The front left skin of a tennis ball launcher, beside the slot where balls fly out. Floor z = 0; x rearward; left is -y; all in mm.

1. It fills the skin between these neighbours: an upper shell whose edge rises from z = 253 at x = -195 to 272 at x = -70; a side panel whose edge runs down x = -75 to z = 111, slopes to (-47, 79) and runs back to x = 94; the base, which turns beneath it with its rim at z = 29, so that the skin ends at z = 31; the slot's frame, 49 from the middle and up from z = 66; and a chin piece up to 58 from the middle and below z = 55. Between chin piece and slot it meets the right-hand skin at y = 0.
2. It continues their surface, about 113 from the middle at x = -80.
3. The chassis offers seats facing down at z = 36, for 3.5 mm screws, at (-140, -76), (-32, -102), (84, -96).
4. It comes off while the upper shell stays on.
5. Returned balls hit it with 22 J. The wheel behind should show dimly.
6. 8,000 a year, outdoors.

It has to take a ball's blow and let some light through, which points to smoked polycarbonate, moulded 2.5 mm thick. The tool draws off sideways, so the ledges and the tongue are shaped to leave it that way.

Three ledges reach in under the chassis seats. Each has a slot open toward the middle, so the cover comes in from the side and its screws go in from below, out of sight. At the top a tongue, 8 mm wide, tucks up behind the upper shell and holds that edge without a screw. To take the cover off once the base and the chin piece are away, undo three screws, let it down and draw it sideways; the shell is not touched.

The edges at the upper shell, the side panel and the foot stand 0.3 mm inside the seam lines, which leaves room for moulding spread. At the middle the edge stands 0.1 mm inside, so the two skins are 0.2 mm apart. At the slot and the chin piece the edges lie on the line, and there the frame and the chin piece must stand back 0.3 mm. A flat land runs beside the slot and carries on the line of the nose. A fine groove, 0.8 mm wide and 0.3 mm deep, runs round the foot at z = 58.

The part in CadQuery (millimetres):

```python
"""Left cover."""

import cadquery as cq
import math

WALL = 2.5
RIB_DRAFT = 0.6
SEAM, PAD = 0.3, 0.5  # play between shells; height of a screw's seat
BIG_CLEAR = 3.9
BODY_Z, RIM_Z = 31, 412
PLANS = {
    20: [(-174, 0), (-173, 28), (-169, 56), (-160, 78), (-144, 96), (-124, 107), (-80, 114), (-5, 116), (60, 114), (105, 108), (148, 95), (181, 72), (199, 40), (205, 0)],
    55: [(-179, 0), (-178, 28), (-174, 56), (-163, 80), (-146, 98), (-124, 108), (-80, 114), (-5, 116), (60, 114), (105, 108), (148, 95), (181, 72), (199, 40), (205, 0)],
    150: [(-178, 0), (-177, 28), (-173, 54), (-162, 78), (-145, 96), (-122, 107), (-80, 113), (-5, 114), (60, 112), (105, 106), (145, 93), (176, 70), (192, 39), (198, 0)],
    256: [(-176, 0), (-175, 27), (-171, 52), (-160, 75), (-143, 93), (-120, 105), (-80, 112), (-5, 113), (60, 110), (105, 103), (142, 91), (171, 68), (186, 38), (191, 0)],
    300: [(-173, 0), (-172, 26), (-168, 50), (-157, 72), (-140, 91), (-117, 104), (-78, 113), (-5, 115), (58, 111), (103, 102), (140, 90), (170, 67), (184, 37), (189, 0)],
    330: [(-168, 0), (-167, 25), (-162, 48), (-152, 70), (-135, 90), (-113, 104), (-76, 115), (-8, 119), (56, 113), (101, 100), (138, 89), (169, 66), (183, 37), (188, 0)],
    360: [(-159, 0), (-158, 25), (-154, 47), (-144, 69), (-128, 89), (-108, 104), (-74, 117), (-12, 122), (54, 116), (98, 99), (134, 87), (165, 64), (179, 36), (184, 0)],
    380: [(-150, 0), (-149, 25), (-146, 47), (-136, 69), (-122, 89), (-104, 105), (-73, 118), (-14, 123), (52, 118), (92, 101), (124, 84), (152, 61), (168, 34), (174, 0)],
    393: [(-135, 0), (-134, 25), (-132, 47), (-126, 69), (-117, 89), (-102, 106), (-72, 119), (-15, 124), (48, 119), (84, 104), (108, 83), (130, 58), (145, 32), (152, 0)],
    403: [(-135, 0), (-134, 25), (-132, 47), (-126, 70), (-117, 90), (-102, 107), (-72, 120), (-16, 124), (43, 120), (74, 107), (92, 88), (105, 63), (112, 33), (115, 0)],
    412: [(-138, 0), (-137, 25), (-135, 48), (-129, 71), (-118, 91), (-102, 108), (-72, 120), (-16, 124), (40, 120), (70, 108), (87, 91), (98, 66), (103, 34), (105, 0)],
    420: [(-139, 0), (-138, 25), (-136, 48), (-130, 71), (-119, 91), (-102, 108), (-72, 120), (-16, 124), (40, 120), (70, 108), (87, 91), (98, 66), (103, 34), (105, 0)],
}
STATIONS = [-8, 0, 27, 53, 77, 101, 125, 165, 235, 298, 341, 376, 413, 445, 481, 489]  # run along a plan, for its spline
SECTIONS = [20, *range(37, 340, 18), 356, 368, 377, 384, 389, 393, 396, 399, 402, 405, 408, 412, 420]
PAST = 8  # the skin runs this far past the middle plane
UPPER_SEAM = [(-195, 253), (-70, 272, 18), (-29, 311, 22), (140, 343, 60), (225, 343)]
COVER_SEAM = [(-75, 300), (-75, 111, 14), (-47, 79, 12), (94, 79, 7), (94, 10)]
LABEL_LAND = [(40, 70, 5), (70, 94, 10), (70, 184, 10), (40, 222, 5)]  # (half width, z): the raised land beside the slot
SLOT = [(-49, 66, 24), (49, 66, 24), (49, 327, 28), (-49, 327, 28)]  # (y, z)
COVER_LINE = (58, 0.8, 0.3, -58)  # a fine line round the foot of each cover: z, width, depth, x of its rear end
CHIN = [(-52, 20, 2), (52, 20, 2), (58, 33, 6), (43, 55, 8), (-43, 55, 8), (-58, 33, 6)]  # (y, z)
COVER_TONGUE = (-92, -84, 265.5, 273.5)
DECK_Z = 36.5
COVER_LEDGES = [(-140, 76), (-32, 102), (84, 96)]


def box(u0, u1, v0, v1, r=0):
    return [(u0, v0, r), (u1, v0, r), (u1, v1, r), (u0, v1, r)]


def inset(corners, by):
    """The same outline, further in."""
    at = [cq.Vector(*c[:2]) for c in corners]
    turn = math.copysign(1, sum(a.cross(b).z for a, b in zip(at, at[1:] + at[:1])))
    out = []
    for k, c in enumerate(corners):
        a, b = (at[k] - at[k - 1]).normalized(), (at[(k + 1) % len(at)] - at[k]).normalized()
        shift = cq.Vector(-a.y - b.y, a.x + b.x) * (turn * by / (1 + a.dot(b)))
        r = c[2] if len(c) > 2 else 0
        out.append((at[k].x + shift.x, at[k].y + shift.y, r and max(r - by * turn * math.copysign(1, a.cross(b).z), 0.3)))
    return out


def outline(corners, plane, offset=0):
    """A closed wire through corners (u, v) or (u, v, radius)."""
    at, runs = [cq.Vector(*c[:2]) for c in corners], []
    for k, c in enumerate(corners):
        a, b = (at[k - 1] - at[k]).normalized(), (at[(k + 1) % len(at)] - at[k]).normalized()
        r, half = c[2] if len(c) > 2 else 0, a.getAngle(b) / 2
        runs.append([at[k] + a * (r / math.tan(half)), at[k] + (a + b).normalized() * (r / math.sin(half) - r), at[k] + b * (r / math.tan(half))] if r else [at[k]])
    wire = cq.Workplane(plane).workplane(offset=offset).moveTo(runs[0][0].x, runs[0][0].y)
    for run, after in zip(runs, runs[1:] + runs[:1]):
        if len(run) > 1:
            wire = wire.threePointArc((run[1].x, run[1].y), (run[2].x, run[2].y))
        if (after[0] - run[-1]).Length > 1e-6:
            wire = wire.lineTo(after[0].x, after[0].y)
    return wire.close()


def ruled_loft(outlines):
    return cq.Workplane(obj=cq.Solid.makeLoft([o.val() for o in outlines], True))


def prism(corners, plane, depth, draft=0.0):
    """The outline extruded along the plane's normal, narrowing by the draft."""
    if not draft:
        return outline(corners, plane).extrude(depth)
    far = inset(corners, abs(depth) * math.tan(math.radians(draft)))
    return ruled_loft([outline(corners, plane), outline(far, plane, depth)])


def flank(half_width):
    """The (x, z) plane on the left side; its normal points outward."""
    return cq.Plane.named("XZ", (0, -half_width, 0))


def across(x):
    """The (y, z) plane at x; its normal points to the rear."""
    return cq.Plane.named("YZ", (x, 0, 0))


UP = (0, 0, 1)
DOWN = (0, 0, -1)
FORE = (-1, 0, 0)


def eased(xs, values, x):
    """A curve through the values that never overshoots them."""
    rates = [(b - a) / (q - p) for a, b, p, q in zip(values, values[1:], xs, xs[1:])]
    slopes = [rates[0], *(2 * p * q / (p + q) if p * q > 0 else 0 for p, q in zip(rates, rates[1:])), rates[-1]]
    k = min(max(sum(q <= x for q in xs) - 1, 0), len(xs) - 2)
    h = xs[k + 1] - xs[k]
    t = (x - xs[k]) / h
    return (1 + 2 * t) * (1 - t) ** 2 * values[k] + t * (1 - t) ** 2 * h * slopes[k] + t * t * (3 - 2 * t) * values[k + 1] + t * t * (t - 1) * h * slopes[k + 1]


def plan(z):
    """The points of the left side's plan at any height."""
    return [cq.Vector(*(way * eased(list(PLANS), [row[k][i] for row in PLANS.values()], z) for i, way in ((0, 1), (1, -1))), z) for k in range(len(PLANS[RIM_Z]))]


def plan_curve(z, depth=0.0):
    """The plan as a spline, depth under the skin. It meets the middle plane at a slant, for draft."""
    row = plan(z)
    points = [row[0] + cq.Vector(-0.15, PAST), *row, row[-1] + cq.Vector(0.5, PAST)]
    if depth:
        face = plan_curve(z)
        climb = [b - a for a, b in zip(plan(z - 1.5), plan(z + 1.5))]
        climb = [climb[0], *climb, climb[-1]] if SECTIONS[0] < z < SECTIONS[-1] else [cq.Vector(UP)] * len(points)
        points = [p - face.tangentAt(s, mode="parameter").cross(up).normalized() * depth for p, s, up in zip(points, STATIONS, climb)]
        points[0], points[-1] = (cq.Vector(p.x, PAST, p.z) for p in (points[0], points[-1]))
    return cq.Edge.makeSpline(points, parameters=STATIONS)


def on_skin(z, x):
    """The half width at x."""
    points = plan_curve(z).positions([k / 120 for k in range(121)])
    return eased(*zip(*[(p.x, -p.y) for p in points[4:-4]]), x)


def hull(depth=0.0):
    """The left half of the body, smooth, depth under the skin."""
    steps = [a + (b - a) * k / 2 for a, b in zip(STATIONS, STATIONS[1:]) for k in (0, 1)] + STATIONS[-1:]
    wires = []
    for z in SECTIONS:
        curve = plan_curve(z, depth)
        curve = cq.Edge.makeSpline([curve.positionAt(s, mode="parameter") for s in steps], parameters=steps)
        wires.append(cq.Wire.assembleEdges([curve, cq.Edge.makeLine(curve.endPoint(), curve.startPoint())]))
    return cq.Workplane(obj=cq.Solid.makeLoft(wires))


def label_land(depth):
    """The flat of the nose, carried on beside the slot."""
    face = cq.Plane(origin=(-177 + depth, -40, 0), xDir=(0.12, -1, 0), normal=(-1, -0.12, 0))
    return prism(inset([(w - 40, z, r) for w, z, r in LABEL_LAND], 7 + depth * 0.3), face, -12, -52)


def skin(depth=0.0):
    """The left half of the body with the land on its nose."""
    return hull(depth).union(label_land(depth))


def region(corners):
    """All of the left side that lies within an outline seen from the side."""
    return prism(corners, flank(SEAM / 3), 150)


def cored(corners, x, depth):
    """An opening between two shells, with draft toward their seam."""
    middle, drafted = sum(c[1] for c in corners) / len(corners), []
    for a, b in zip(corners, corners[1:] + corners[:1]):
        drafted += [a] + [(0, a[1] + math.copysign(a[0] * math.tan(math.radians(RIB_DRAFT)), a[1] - middle))] * (a[0] * b[0] < 0)
    return prism(drafted, across(x), depth)  # a slight peak at the seam


BEFORE_SEAM = [*COVER_SEAM, (-195, 10), (-195, 300)]
LOWER = [*UPPER_SEAM, (225, BODY_Z), (-195, BODY_Z)]


def fork(place, length=40):
    """A ledge with a slot for a screw on the place's z axis. It bears on z = 0, and its root lies toward -y."""
    lean, tip = math.tan(math.radians(RIB_DRAFT)), 5
    ends = [outline(box(-7 - lean * d, 7 + lean * d, -lean * (d - tip), WALL + lean * (d - tip)), flank(d - tip)) for d in (0, length)]
    slot = prism([(-BIG_CLEAR / 2, -2, 1.9), (BIG_CLEAR / 2, -2, 1.9), (BIG_CLEAR / 2 + 0.3, tip + 1), (-BIG_CLEAR / 2 - 0.3, tip + 1)], cq.Plane.named("XY", (0, 0, -1)), 5)
    return cq.Workplane(obj=ruled_loft(ends).cut(slot).val().moved(place))


def under_deck(x, y):
    """A fork from the left wall that lies under the deck."""
    return fork(cq.Location(cq.Plane(origin=(x, -y, DECK_Z - PAD), xDir=FORE, normal=DOWN)))


def tongue_plane(tongue):
    """The half width at which a tongue lies, just behind the shell that covers it."""
    x0, x1, z0, z1 = tongue
    return round(min(on_skin(z, x) for x in (x0, x1) for z in (z0, z1)) - WALL - 0.4, 1)


def tongue(blade, own):
    """A blade behind the next shell, on a stem that stands within its own shell's region."""
    w = tongue_plane(blade)
    stem = prism(box(*blade), flank(w), 9).intersect(own)
    return prism(box(*blade), flank(w), -2).union(stem)


def cover_region():
    return region(inset(LOWER, SEAM)).intersect(region(inset(BEFORE_SEAM, SEAM)))


own, (z, wide, deep, end) = cover_region(), COVER_LINE
line = prism(box(-200, end, z - wide / 2, z + wide / 2), flank(0), 130).cut(hull(deep))
cover = (
    skin()
    .intersect(own)
    .cut(skin(WALL))
    .cut(cored(SLOT, -200, 60))
    .cut(cored(CHIN, -200, 45))
    .cut(line)
)

# Bosses and ribs, trimmed to the middle of the wall
middle = skin(WALL / 2)
for fitting in [*(under_deck(*at) for at in COVER_LEDGES), tongue(COVER_TONGUE, own)]:
    cover = cover.union(fitting.intersect(middle))

result = cover
```
